In an electric cylinder this piece joins the ball nut to the push rod and guides both in a 90 mm bore at up to 333 mm/s, carrying 19 kN either way and 45 kN when it strikes the outer stop. Taking the nut's flange face as datum, the nut's 50 mm body reaches 78 mm in, its six M8 screws lie on a 65 mm circle at 0, 45, 135, 180, 225 and 315°, and its 80 mm flange is cut to 62 mm across two flats, which face 90 and 270°; the rod is 60 mm across and ends in an M52 × 2 thread 26 mm long, its 5 mm relief included. At the outer end a stop ring of 68 mm bore meets it 50 mm from the datum, and beyond that a 66 mm opening runs to 116 mm; it must carry a 6 × 3 mm magnet strip centred 25 mm from the datum and let air past, and 72 are needed a year.

The nut and the rod's thread follow one another, which makes the piece 107 mm long. Only the first 50 mm is full size. The rest is a 64 mm neck that runs into the cap's opening, so the thread's length costs no stroke.

I turn it from 6061-T6 bar, because a steel body would draw off the magnet's field. Two 15 mm grooves hold PTFE strips 1.5 mm thick. These stand at 89.8 mm, while the metal is 88.6 mm and stays clear of the bore. The magnet's groove lies between them.

The nut sits in a 50.06 mm bore with six M8 threads 20 mm deep. Even at 45 kN the rod's thread sees only about 27 MPa in shear over its 21 mm of full engagement, and an M6 set screw through the neck locks it. Two 6 mm holes at 36 mm radius pass the air; they open beside the flats of the nut's flange.

The model, in CadQuery:

```python
"""Piston."""

import math
import cadquery as cq

EDGE = 0.8
PITCH = {3: 0.5, 4: 0.7, 5: 0.8, 6: 1, 8: 1.25, 10: 1.5, 12: 1.75, 16: 2}  # ISO coarse threads
NUT_D = 50
NUT_PCD = 65
NUT_HOLES = (0, 45, 135, 180, 225, 315)
PISTON_D, PISTON_BODY, PISTON_NECK, PISTON_L = 88.6, 50, 64, 107  # the neck runs into the front cap
PISTON_VENTS, PISTON_VENT_D = [(0, -36), (0, 36)], 6  # let the air through, beside the nut's flats
GUIDE_ROOT = 86.8
GUIDE_W = 15
GUIDES = (4, 31)
MAGNET_ROOT, MAGNET_W, MAGNET_AT = 82, 6, 22
ROD_THREAD = 52
ROD_FOOT = 26
PISTON_SET_Z = PISTON_L - 11
PISTON_GROOVES = [*[(GUIDE_ROOT, z, GUIDE_W) for z in GUIDES], (MAGNET_ROOT, MAGNET_AT, MAGNET_W)]
PISTON_RELIEF = (ROD_THREAD + 0.4, PISTON_L - ROD_FOOT - 7, 5)

NUT_SCREWS = [
    (NUT_PCD / 2 * math.cos(math.radians(a)), NUT_PCD / 2 * math.sin(math.radians(a)))
    for a in NUT_HOLES
]


def turned(points):
    """A solid turned about Z from its half section (r, z)."""
    return cq.Workplane("XZ").polyline(points).close().revolve(360, (0, 0, 0), (0, 1, 0))


def tapped(d, depth):
    """A blind tapped hole, down from z = 0, with the tap drill's run-on and point."""
    core, deep = (d - PITCH[d]) / 2, depth + 2 * PITCH[d]
    return turned([
        (0, 0),
        (0, -deep - core * math.tan(math.radians(20))),
        (core, -deep),
        (core, -depth),
        (d / 2, -depth),
        (d / 2, 0),
    ])


NUT_TAP = 20

# the turned body, with its outer corners broken
body_r, neck_r = PISTON_D / 2, PISTON_NECK / 2
bore_r, thread_r = (NUT_D + 0.06) / 2, ROD_THREAD / 2
shoulder = PISTON_L - ROD_FOOT - 5
piston = turned([
    (bore_r + EDGE, 0),
    (body_r - EDGE, 0),
    (body_r, EDGE),
    (body_r, PISTON_BODY - EDGE),
    (body_r - EDGE, PISTON_BODY),
    (neck_r, PISTON_BODY),
    (neck_r, PISTON_L - EDGE),
    (neck_r - EDGE, PISTON_L),
    (thread_r + EDGE, PISTON_L),
    (thread_r, PISTON_L - EDGE),
    (thread_r, shoulder),
    (bore_r, shoulder),
    (bore_r, EDGE),
])

# guide ring and magnet grooves
for d, z, width in PISTON_GROOVES:
    groove = cq.Workplane("XY", origin=(0, 0, z)).circle(d / 2 + 6).circle(d / 2).extrude(width)
    piston = piston.cut(groove)

# thread relief in the bore
d, z, width = PISTON_RELIEF
piston = piston.cut(cq.Workplane("XY", origin=(0, 0, z)).circle(d / 2).extrude(width))

# nut screws, from the bottom face
screw_hole = tapped(8, NUT_TAP).rotate((0, 0, 0), (1, 0, 0), 180)
for x, y in NUT_SCREWS:
    piston = piston.cut(screw_hole.translate((x, y, 0)))

# set screw, through one side of the neck
piston = piston.cut(
    cq.Workplane("YZ", origin=(0, 0, PISTON_SET_Z)).circle(6 / 2).extrude(PISTON_D)
)

# vents
piston = piston.cut(
    cq.Workplane("XY").pushPoints(PISTON_VENTS).circle(PISTON_VENT_D / 2).extrude(PISTON_L)
)

result = piston
```
